One piece must hold a pool cleaner's turning hose pipe on its fixed tube and be the axle of its 384 mm deflector wheel. From the tube's top face, the tube has a round thread, 41 mm over the crests and 4 mm in pitch, starting 11 mm down, and two bumps about 40 mm down with their crests 21.5 mm from the axis; on top lie a 2 mm washer, 40.8 mm across, and the pipe's flange, 37 × 3 mm, above which the pipe tapers from 33.2 to 30.3 mm at 130 mm; the wheel's hub, 48.7 mm in bore, spans 40 to 4 mm down, with sprung barbs at its upper end that close to 46.4 mm, and a connector skirt of 42.8 mm bore starts 31 mm up. The hose pulls with 60 N and presses sideways with 10 N about 205 mm above the tube's top face, the wheel's rim takes 12 N, and owners turn it by hand in pool water; 50,000 a year.

Both pipe and wheel run on this nut, so it is acetal, which slides well when wet. It is injection moulded, and its shallow round thread strips off a plain core.

Outside, a 55 mm shoulder carries the wheel's hub from below and a 48 mm journal guides it. The barbs click into a 45.8 mm groove. The groove's upper wall slopes at 55 degrees, so a firm pull takes the wheel off.

Inside, a step clamps the washer's rim on the tube, and a recess leaves the pipe's flange 0.4 mm of end play. The neck makes the nut 178 mm long, inside the connector's skirt, so that the pipe bears at two places 120 mm apart. With 10 N across the hose's end they carry about 16 and 6 N.

Twenty-four notches in the mouth click over the tube's bumps and keep the nut from working loose. Twelve ribs, 44.4 mm across, give the fingers a hold below the skirt.

The part in CadQuery (millimetres):

```python
"""Hand nut. Screws on the outer tube, traps the swivel and its washer, and is the bearing of both swivel and wheel.

Z runs up from the nut's mouth, 43 mm below the tube's top face. Stations (S_ and s) run the same way, and are 422 at the mouth.
"""

import math
import cadquery as cq

S_HAND_NUT = 422
S_TUBE_TOP = 465
CORE_DRAFT = math.tan(math.radians(0.55))
STRIP_DRAFT = math.tan(math.radians(0.9))
LEAD = 0.6  # lead-in on bores and spigots
PITCH, THREAD_PLAY, AXIAL_PLAY, FLANK_PLAY = 4, 0.2, 0.4, 0.08
# round: radius on the crests; start: station of the outer thread; side: the flank on which the inner one bears
TUBE_THREAD = dict(bore=41.4, depth=0.9, flank=45, round=0.8, start=454, inner_turns=2, side=-1)  # a shallow round form, which strips off its core
DETENT_R = 4
DETENT_L = 3.5
DETENT_GRIP = 0.25
NOTCHES = 24
WASHER_T = 2
SWIVEL_D = 33.2
SWIVEL_FLANGE_D = 37
SWIVEL_FLANGE_T = 3
LAND_L, RELIEF = 10, 0.25  # the swivel pipe runs on a land at each end of the hand nut's neck
RUN, END_PLAY = 0.25, 0.4  # running play a side, and along the axis
SHOULDER_D, SHOULDER_T, JOURNAL_D = 55, 3, 48
CLIP_GROOVE, CLIP_RELEASE = (45.8, 32, 39.6), 55  # diameter, from, to; a firm pull takes the wheel off over its upper wall, which has this slope
BEAD_TOP, STEP_D = 45, 46.4  # the square step stops a wheel that is offered prongs first
NUT_NECK_D, NUT_NECK_Z = 40, 53
GRIPS, GRIP_D, GRIP_T, GRIP_TOP_Z = 12, 44.4, 2, 72  # ribs for the fingers
HAND_NUT_L, SLEEVE_WALL = 178, 1.9  # its neck reaches up inside the connector
S_SWIVEL = S_TUBE_TOP + WASHER_T


def hand_nut_bore_r(s):
    return TUBE_THREAD["bore"] / 2 - STRIP_DRAFT * (s - TUBE_THREAD["start"] - PITCH)


def swivel_r(s):
    """Of the swivel pipe above its lower land."""
    return SWIVEL_D / 2 - RELIEF - CORE_DRAFT * (s - S_SWIVEL - SWIVEL_FLANGE_T)


def turned(*points):
    """A half section (r, z) revolved about Z."""
    return cq.Workplane("XZ").polyline(points).close().revolve(360, (0, 0, 0), (0, 1, 0))


def crest_width(thread):
    return (PITCH - AXIAL_PLAY) / 2 - (thread["depth"] - THREAD_PLAY) * math.tan(math.radians(thread["flank"]))


def inner_start(thread):
    """The station where the inner thread starts, drawn up against the outer one's flank."""
    return thread["start"] + thread["side"] * ((PITCH - AXIAL_PLAY) / 2 + FLANK_PLAY)


def ridge(thread, z, turns):
    """A right-hand ridge that starts on X at height z."""
    crest = thread["bore"] / 2 - thread["depth"]
    depth, top = thread["depth"] + 0.45, crest_width(thread) / 2
    base = top + depth * math.tan(math.radians(thread["flank"]))
    step = min(turns, 0.5)
    profile = (
        cq.Sketch()
        .polygon([(crest, -top), (crest + depth, -base), (crest + depth, base), (crest, top), (crest, -top)])
        .vertices("<X")
        .fillet(thread["round"])
    )
    helix = cq.Wire.makeHelix(PITCH, PITCH * step, crest)
    arc = cq.Workplane("XZ").placeSketch(profile).sweep(helix, isFrenet=True).val()
    return cq.Workplane().newObject(
        [arc.moved(cq.Location((0, 0, z + PITCH * step * k), (0, 0, 360 * step * k))) for k in range(round(turns / step))]
    )


def inner_thread(thread, origin):
    return ridge(thread, inner_start(thread) - origin, thread["inner_turns"])


def detent_r():
    """Over the crests of the outer tube's bumps."""
    return hand_nut_bore_r(S_HAND_NUT) + DETENT_GRIP


def detent(r, length):
    """A bump with sloping ends that runs up along Z, and whose crest lies at radius r on X."""
    return turned(
        (0, -1), (DETENT_R - 2, -1), (DETENT_R, 0), (DETENT_R, length - 1), (DETENT_R - 2, length + 1), (0, length + 1)
    ).translate((r - DETENT_R, 0, 0))


def around(body, count):
    """Copies of a body, evenly spaced about Z."""
    return cq.Workplane().polarArray(0, 0, 360, count).eachpoint(lambda loc: body.val().moved(loc))


journal, neck, mouth, recess = JOURNAL_D / 2, NUT_NECK_D / 2, hand_nut_bore_r(S_HAND_NUT), SWIVEL_FLANGE_D / 2 + RUN
groove, z0, z1 = CLIP_GROOVE
release = (journal - groove / 2) / math.tan(math.radians(CLIP_RELEASE))
stop, land, waist_z = S_SWIVEL - S_HAND_NUT, HAND_NUT_L - LAND_L, GRIP_TOP_Z + 10
roof = stop + SWIVEL_FLANGE_T + END_PLAY


def bore(z):
    return swivel_r(S_HAND_NUT + z) + RELIEF + RUN


def grip_section(z, less):
    section = cq.Sketch().rect(3, GRIP_T + 0.6 - 2 * less).vertices().fillet(0.6)
    return section.moved(cq.Location((GRIP_D / 2 - 1.5 - less, 0, z)))


grip = cq.Workplane().placeSketch(grip_section(BEAD_TOP + 1, 0), grip_section(GRIP_TOP_Z, 0.3)).loft()

body = turned(
    (mouth + LEAD, 0), (SHOULDER_D / 2 - 1, 0), (SHOULDER_D / 2, 1), (SHOULDER_D / 2, SHOULDER_T - 0.05), (journal, SHOULDER_T + 0.05), (journal, z0 - 2), (groove / 2, z0), (groove / 2, z1),
    (journal, z1 + release), (journal, BEAD_TOP), (STEP_D / 2, BEAD_TOP), (neck, NUT_NECK_Z), (neck - 0.3, GRIP_TOP_Z + 5), (bore(waist_z) + SLEEVE_WALL, waist_z),
    (bore(HAND_NUT_L) + SLEEVE_WALL, HAND_NUT_L - LEAD), (bore(HAND_NUT_L) + SLEEVE_WALL - LEAD, HAND_NUT_L), (bore(HAND_NUT_L) - RELIEF, HAND_NUT_L), (bore(land) - RELIEF, land), (bore(land - 1), land - 1),
    (bore(roof), roof + 0.2), (bore(roof) + 0.2, roof), (recess, roof), (recess + 0.1, stop), (hand_nut_bore_r(S_SWIVEL), stop), (mouth, LEAD),
)

result = (
    body
    .union(inner_thread(TUBE_THREAD, S_HAND_NUT))
    .union(around(grip, GRIPS))
    .cut(around(detent(detent_r() + 0.05, DETENT_L + 0.5), NOTCHES))
)
```
